A delivery robot's upper compartment, 239 mm high, needs a floor and a ceiling that also hold two powered door leaves. Positions are x/y in mm from the robot's centre, doors toward −y. Neighbours: 20 mm slotted uprights at ±167/−97 and ±167/−28; 16 mm shaft bearings at ±175/−126; 6 mm pivot pins at ±173/−183; gearmotors, M3 at x ±150 and ±186, y −138 and −114; a 20 x 8 bolt at 0/−165, M3 at x ±19; M3 switches at ±131.8/−117.7 and ±190.6/−150.6; M4 buffers at ±45/−116 and ±197.2/−160.4; looms at ±163/−62; a rear shell at y 126, 4.2 mm screws at x ±95, 20 mm inside. The ceiling also carries a board (111 x 81, 0/−52), a router (±50/40), M4 pillars (±36/112) and the top cover's 11 mm hook heads (±135/−157, 8 mm slide). The floor bears 100 N. Yearly: 4,000.

Everything the floor and the ceiling need is symmetrical about the middle plane, so one plate does both jobs, turned over. A few holes stay empty in each place, which costs less than a second part. It is 1.9 mm DC01, cut by laser, bent and zinc plated.

Two side rails, 24 mm high, are bent toward the compartment and lie against the uprights' outer faces, where M5 screws hold them. A rear flange 30 mm high takes the shell's screws. The three bends also stiffen the sheet under the load. Notches of 20.6 mm let the plate slide down the uprights.

The bearing seats are reamed to 16.03 mm so that a bearing already on its shaft slides in and is bonded. Pin holes are reamed to 6 mm for a press fit. The bolt gets a slot of 21 x 9 mm. Looms pass through windows of 14 x 38 mm with room for a rubber lining. Keyholes, 12 mm opening to 6.4, catch the cover's hooks.

CAD program (CadQuery, mm):

```python
"""Upper bay plate."""

import math
import cadquery as cq

sheet_t, sheet_r = 1.9, 1.9  # light sheet
clear = {3: 3.4, 4: 4.5, 5: 5.5, 6: 6.6, 8: 9}  # clearance holes by thread
half, seam_y = 210, -149  # half the cabinet's width; where the side frames begin
door_y = -195
hatch_y = 112
well_screw = 36
clinch_d = 4.2
trunk_at, trunk_size, trunk_r = (163, -62), (14, 38), 5  # cable ways in the bay plates
upright = 20
upright_x = 167
upright_y = (-97, -28)
bay_back = (153, 126)
rail_h, rail_screw, back_h, back_screw = 24, 14, 30, (95, 20)
tray_stop = (45, -116)
stop_buffer = (10, 20)
top_screws, keyhole, cover_slide = [(x, -157) for x in (-135, 135)], (12, 6.4), 8  # the top cover's front hooks into the roof; only the screws under the hatch hold it
door_board_at, door_board, router_at, router_feet = (0, -52), (120, 90, 1.6), (0, 40), [(-50, 0), (50, 0)]
crank_pivot = (175, -126)
crank_pin = (76, -128)
follower_pivot = (173, -183)
door_swing = 100
crank_l = math.dist(crank_pivot, crank_pin)
crank_angle = math.degrees(math.atan2(crank_pin[1] - crank_pivot[1], crank_pin[0] - crank_pivot[0]))
pin_d = 6
door_bearing = (8, 16, 5)
door_seat = door_bearing[1] + 0.03  # the outer ring slides into the plate, where retaining compound holds it; the lower one's flange carries the door
gearbox_holes = [(x, y) for x in (-11, 25) for y in (-12, 12)]
crank_w = 24
end_switch_at = (35, 9)
switch_ear, open_stop_at = 8, 38  # from a switch to its screw; along the open crank to its stop buffer
latch_y = -165
latch_screw = 19
bolt = (20, 8)
plate_edge = door_y + 5


def both(points):
    """The points of the right half, and their mirror image."""
    return [*points, *((-x, y) for x, y in reversed(points))]


def folded(plane, start, height):
    """The section of a flange that bends up from the plate at start."""
    inner, outer, slant = sheet_r, sheet_r + sheet_t, math.sqrt(0.5)
    return (
        plane.moveTo(start, -sheet_t)
        .threePointArc((start + outer * slant, inner - outer * slant), (start + outer, inner))
        .lineTo(start + outer, height)
        .lineTo(start + inner, height)
        .lineTo(start + inner, inner)
        .threePointArc((start + inner * slant, inner - inner * slant), (start, 0))
        .close()
    )


def about(centre, places):
    return [(centre[0] + x, centre[1] + y) for x, y in places]


def board_holes(size):
    x, y = (size[0] - 9) / 2, (size[1] - 9) / 2
    return both([(x, -y), (x, y)])


def beside_crank(along, beside, turn):
    a = math.radians(crank_angle + turn)
    return (
        crank_pivot[0] + along * math.cos(a) - beside * math.sin(a),
        crank_pivot[1] + along * math.sin(a) + beside * math.cos(a),
    )


def end_switch_places():
    """Each switch, and the way in which its ear points."""
    along, beside = end_switch_at
    return [(beside_crank(along, -beside, 0), (-1, 0)), (beside_crank(along, beside, door_swing), (0, 1))]


def end_switch_screws():
    return [(x + u * switch_ear, y + v * switch_ear) for (x, y), (u, v) in end_switch_places()]


def stop_buffer_places():
    """One ends the crank's swing, the other keeps the tray off the linkage."""
    edge = crank_w / 2 - (crank_w / 2 - 7.5) * (open_stop_at + crank_w / 2) / (crank_l + 7.5 + crank_w / 2)
    return [beside_crank(open_stop_at, edge + stop_buffer[0] / 2, door_swing), tray_stop]


# The inner face lies at z = 0, and the rails point into the tier.
back = bay_back[1]
rail = upright_x + upright / 2
side, end, start = rail - sheet_r, back - sheet_t - sheet_r, upright_y[0] - upright / 2 - 2
rail_start, rail_end = start + 2.5, back - 45

plate = (
    cq.Workplane("XY")
    .polyline(both([(half - 5, plate_edge), (half - 5, start), (side, start), (side, rail_end), (side - 38, end - 4), (115, end)]))
    .close()
    .extrude(-sheet_t)
    .edges("|Z and (>X or <X) and (not <Y)")
    .fillet(3)
    .edges("|Z and <Y")
    .fillet(seam_y - plate_edge)
)

side_rail = folded(cq.Workplane("XZ", origin=(0, rail_end, 0)), side, rail_h).extrude(rail_end - rail_start)
side_rail = side_rail.cut(
    cq.Workplane("YZ", origin=(rail, 0, 0))
    .pushPoints([(y, rail_screw) for y in upright_y])
    .circle(clear[5] / 2)
    .extrude(5)
)

back_flange = folded(cq.Workplane("YZ"), end, back_h).extrude(115, both=True)
back_flange = back_flange.cut(
    cq.Workplane("XZ", origin=(0, end, 0))
    .pushPoints(both([back_screw]))
    .circle(clear[4] / 2)
    .extrude(-6)
)

plate = plate.union(side_rail).union(side_rail.mirror("YZ")).union(back_flange)

# Notches for the uprights
notch = (rail - upright - 0.3, rail + 5)
plate = plate.cut(
    cq.Workplane("XY")
    .pushPoints(both([(sum(notch) / 2, y) for y in upright_y]))
    .rect(notch[1] - notch[0], upright + 0.6)
    .extrude(5, both=True)
)

# Cable ways and the door's bolt
plate = plate.cut(
    cq.Workplane("XY")
    .pushPoints(both([trunk_at]))
    .rect(*trunk_size)
    .extrude(-sheet_t)
    .edges("|Z")
    .fillet(trunk_r)
)
plate = plate.cut(
    cq.Workplane("XY")
    .center(0, latch_y)
    .rect(bolt[0] + 1, bolt[1] + 1)
    .extrude(-sheet_t)
    .edges("|Z")
    .fillet(0.5)
)

# Door drive and latch
gearbox_places = [(crank_pivot[0] - x, crank_pivot[1] + y) for x, y in gearbox_holes]
plate = (
    plate.pushPoints(both([crank_pivot])).hole(door_seat)
    .pushPoints(both([follower_pivot])).hole(pin_d)
    .pushPoints(both([*gearbox_places, (latch_screw, latch_y)])).hole(clear[3])
    .pushPoints(both(end_switch_screws())).hole(3)
    .pushPoints(both(stop_buffer_places())).hole(clear[4])
)

# Keyholes for the top cover, and the units on the roof
plate = (
    plate.pushPoints(about((0, 0.5 - cover_slide / 2), top_screws))
    .slot2D(cover_slide + keyhole[1] + 1, keyhole[1], 90)
    .cutBlind(-sheet_t)
    .pushPoints(about((0, -cover_slide), top_screws)).hole(keyhole[0])
    .pushPoints(about(door_board_at, board_holes(door_board)) + about(router_at, router_feet)).hole(clinch_d)
    .pushPoints(both([(well_screw, hatch_y)])).hole(clear[4])
)

result = plate
```
